- Carries a soft suction cup on a gripper, and passes its air. Yearly need: 20,000.
- Datum: the face on which the cup's 14.5 mm top rests.
- Below it, the cup's neck: bore 8.6 mm to 3 mm deep, narrowing to a 7.4 mm rib from 4.2 to 4.8, then a 9.7 mm pocket. A stiff ring of 12 mm bore surrounds the neck from 2 to 4 mm.
- The goods come as near as 7.2 mm; don't touch them.
- Above: a 1/8-27 NPT female port, sealant, 4 N m, 1/2 inch or 13 mm open spanner. Top at most 14 mm above the datum.
- In the top end, flush: a mesh disc 6.6 x 0.32 mm under a pressed-in steel rim, 2 mm long, 6 mm bore, body 6.84 h7, with a 7.6 mm flange 0.3 mm thick and a 45 degree cone under it.
- Cup must hold at 37.5 N, yet change by hand.
- -40 to 200 °C; at most 4.5 g.

At about 1.36 cm³, brass would weigh 11.6 g; aluminium 6061-T6 weighs 3.7 g. Everything but the spanner flats is round, so it is turned from bar, then milled and anodised.

A 9 mm spigot stretches the neck 0.4 mm to seal. The rib closes on a 7.7 mm waist, and a 9.5 mm barb starts 5.1 mm down, 0.3 mm past the rib, so that the rib can spring back. The barb ends at 6.2 mm, 1 mm clear of the goods.

The collar is 15 mm across, with flats at 12.6 mm for both spanners. Seven turns of taper thread follow, cut 0.02 mm small to allow for the coat.

The filter seat is 6.8 H7, leaving 0.9 mm under the thread roots. A cone under the mesh opens its full 6 mm circle to the 4.2 mm bore. The flange's recess leaves only 0.4 mm of wall: 92 MPa if all 4 N m reached it, against about 160 MPa at shear yield.

The model, in build123d:

```python
"""Fitting."""

from math import atan, degrees, radians, tan
from build123d import *

CUP_H = 9  # the free cup, from its lip up to the collar's underside
RIB_Z = 4.2  # the rib's underside, measured up from the cup's lip
COLLAR_D = 15
COLLAR_H = 5
COLLAR_CHAMFER = 1
FLATS = 12.6  # for a 1/2 inch spanner to ASME B107, or a 13 mm one to ISO 691
STUB_L = 7.3
STUB_R = 0.3
TIP_CHAMFER = 0.6
PORT_Z = COLLAR_H + STUB_L
BORE_D = 4.2
EDGE = 0.2  # broken edges at the barb and in the bore
ANODISE = 0.01  # half of it grows outward; all sizes are those before the coat
NPT_PITCH = 25.4 / 27
NPT_TAPER = 1 / 16
NPT_ANGLE = 60
NPT_PIPE_D = 10.29
NPT_E0 = 9.233
NPT_PITCH_D = NPT_E0 - 4 * ANODISE / 2
NPT_FLAT = 0.09
THREAD_L = 6.6
FLANK = tan(radians(NPT_ANGLE / 2))
THREAD_DEPTH = (NPT_PITCH / 2 - NPT_FLAT) / FLANK
TIP_MAJOR_D = NPT_PITCH_D + THREAD_DEPTH
TIP_MINOR_D = NPT_PITCH_D - THREAD_DEPTH
TAPER_L = (NPT_PIPE_D - TIP_MAJOR_D) / NPT_TAPER
SPIGOT_D = 9
SPIGOT_L = 2.5
WAIST_D = 7.7
WAIST_RAMP = 1.1
SNAP_ROOM = 0.3  # under the rib when the cup's top meets the collar, so that the rib springs back behind the barb
SHOULDER_L = CUP_H - RIB_Z + SNAP_ROOM
BARB_D = 9.5
BARB_L = 1.1  # its end stays 1 mm off flat work at -90 kPa
BARB_LAND = 0.4
BARB_TIP_D = 8.1
RIM_D = 7.6
RIM_BORE = 6
RIM_GAP = 0.05
SEAT_D = 6.8  # no wider than the bore of 1/8 schedule 40 pipe to ASME B36.10, so the thread keeps that pipe's wall
RECESS_DEPTH = 0.4  # clears the flange; the countersink under it leads mesh and rim in
MESH_DEPTH = 2
DRILL_POINT = 118  # the cone under the mesh, which lets the air use all of it
RECESS_D = RIM_D + 2 * RIM_GAP
SEAT_TOP = RECESS_DEPTH + (RECESS_D - SEAT_D) / 2
MESH_WIRE = 0.16
MESH_T = 2 * MESH_WIRE
SEAT_DEPTH = MESH_DEPTH + MESH_T


def corners(sketch, *places):
    """The corners of a half section at the given (radius, height) places."""
    return [sketch.vertices().sort_by_distance((r, h, 0))[0] for r, h in places]


def on_taper(tip_d, depth):
    """A diameter of the thread at a depth from its small end."""
    return tip_d + depth * NPT_TAPER


def on_drill_point(d):
    """Depth at which the cone under the mesh has a diameter."""
    return SEAT_DEPTH + (RIM_BORE - d) / 2 / tan(radians(DRILL_POINT / 2))


barb_end = -SHOULDER_L - BARB_L
with BuildPart() as fitting:
    # Barb, waist, spigot, collar and tapered stub; inside, the filter's seat and the air bore
    with BuildSketch(Plane.XZ) as section:
        Polygon((BORE_D / 2, barb_end), (BARB_TIP_D / 2, barb_end), (BARB_D / 2, -SHOULDER_L - BARB_LAND),
                (BARB_D / 2, -SHOULDER_L), (WAIST_D / 2, -SHOULDER_L), (WAIST_D / 2, -SPIGOT_L - WAIST_RAMP),
                (SPIGOT_D / 2, -SPIGOT_L), (SPIGOT_D / 2, 0), (COLLAR_D / 2, 0),
                (COLLAR_D / 2, COLLAR_H - COLLAR_CHAMFER), (COLLAR_D / 2 - COLLAR_CHAMFER, COLLAR_H),
                (NPT_PIPE_D / 2, COLLAR_H), (NPT_PIPE_D / 2, PORT_Z - TAPER_L),
                (on_taper(TIP_MAJOR_D, TIP_CHAMFER) / 2, PORT_Z - TIP_CHAMFER),
                (TIP_MAJOR_D / 2 - TIP_CHAMFER, PORT_Z), (RECESS_D / 2, PORT_Z),
                (RECESS_D / 2, PORT_Z - RECESS_DEPTH), (SEAT_D / 2, PORT_Z - SEAT_TOP), (SEAT_D / 2, PORT_Z - SEAT_DEPTH),
                (RIM_BORE / 2, PORT_Z - SEAT_DEPTH), (BORE_D / 2, PORT_Z - on_drill_point(BORE_D)), align=None)
        fillet(corners(section, (NPT_PIPE_D / 2, COLLAR_H)), STUB_R)
        fillet(corners(section, (BARB_D / 2, -SHOULDER_L), (BARB_D / 2, -SHOULDER_L - BARB_LAND)), EDGE)
        chamfer(corners(section, (BORE_D / 2, barb_end)), EDGE)
    revolve(axis=Axis.Z)
    # Spanner flats
    with BuildSketch():
        with GridLocations(FLATS + COLLAR_D, 0, 2, 1):
            Rectangle(COLLAR_D, COLLAR_D)
    extrude(amount=COLLAR_H, mode=Mode.SUBTRACT)
    # Right-hand thread, turn by turn from its run-out up the taper
    depth = THREAD_DEPTH + NPT_FLAT / 2
    mouth = NPT_FLAT / 2 + depth * FLANK
    for turn in range(int(THREAD_L / NPT_PITCH) + 1):
        z = PORT_Z - THREAD_L + turn * NPT_PITCH
        root = on_taper(TIP_MINOR_D, PORT_Z - z) / 2
        with BuildLine() as helix:
            Helix(NPT_PITCH, NPT_PITCH, root, center=(0, 0, z), cone_angle=-degrees(atan(NPT_TAPER / 2)))
        with BuildSketch(Plane.XZ):
            Polygon((root, z - NPT_FLAT / 2), (root + depth, z - mouth), (root + depth, z + mouth), (root, z + NPT_FLAT / 2), align=None)
        sweep(path=helix.line, is_frenet=True, mode=Mode.SUBTRACT)

result = fitting.part
```
